- Job: inner longitudinal rib below the engine deck of an articulated carrier, leading hinge forces back to the rear axle. Two ribs stand 172 mm apart.
- Measured rearward from the hinge axis and up from the floor:
  - deck underside at 482 mm
  - front plate's rear face at 148 mm, tail plate's front face at 1,134 mm
  - axle box 150 mm wide, centred at 645 mm, top at 415 mm
  - on the front plate's other side, two horizontal hinge tongues at heights of 302 to 310 and 475 to 483 mm
- The hinge passes on about 1.5 kN m of bending, half to each rib at worst. At the axle about 300 N m is left per rib.
- Splashed with concrete and oil, and hosed.
- Annual need: 300.

Hinge bending arrives as a push and a pull at the two tongues. The rib therefore runs from 300 to 482 mm at its front end, so that its edges stand behind both of them.

It is one 4 mm plate of S235, laser-cut and welded to deck, end plates and axle. Three 100 mm holes and one of 80 mm take out 0.9 kg. The front two leave about 40 mm of plate above and below, and there 750 N m gives 750,000 / 18,400 = 41 MPa.

The axle notch has 0.2 mm of room on each side. Above it 67 mm remains, and 300 N m gives 100 MPa there, before the deck and the welded axle help. Behind the axle the lower edge slopes up to 360 mm at the tail.

CAD program (CadQuery, mm):

```python
"""Keel, drawn lying flat. X points forward from the hinge axis, so distances rearward are negative; Y is the height above the floor."""

import cadquery as cq

WEB = 4  # thickness of the rib and of the tail plate
TYRE_D = 680
AXLE_X, AXLE_Z = 645, TYRE_D / 2
AXLE_W = 150
AXLE_TOP = AXLE_Z + AXLE_W / 2
FRAME_LOW = 300
DECK_Z = 485
TAIL_X = -1138
NOSE_PLATE_X = -140
NOSE_PLATE_T = 8
DECK_T = 3

AXLE_NOTCH = [(-AXLE_X + s * (AXLE_W / 2 + 0.2), z) for s, z in ((-1, FRAME_LOW), (-1, AXLE_TOP), (1, AXLE_TOP), (1, FRAME_LOW))]
DECK_X = (TAIL_X + WEB, NOSE_PLATE_X - NOSE_PLATE_T)

top = DECK_Z - DECK_T

result = (
    cq.Workplane("XY")
    .polyline([(DECK_X[0], FRAME_LOW + 60), (-800, FRAME_LOW), *AXLE_NOTCH, (DECK_X[1], FRAME_LOW), (DECK_X[1], top), (DECK_X[0], top)])
    .close()
    .extrude(WEB)
    .edges("|Z")
    .edges(cq.selectors.NearestToPointSelector((-800, FRAME_LOW, WEB / 2)))
    .fillet(50)
    .faces(">Z")
    .workplane(origin=(0, 0, 0))
    .pushPoints([(x, 392) for x in (-810, -470, -310)])
    .hole(100)
    .pushPoints([(-960, 405)])
    .hole(80)
)
```
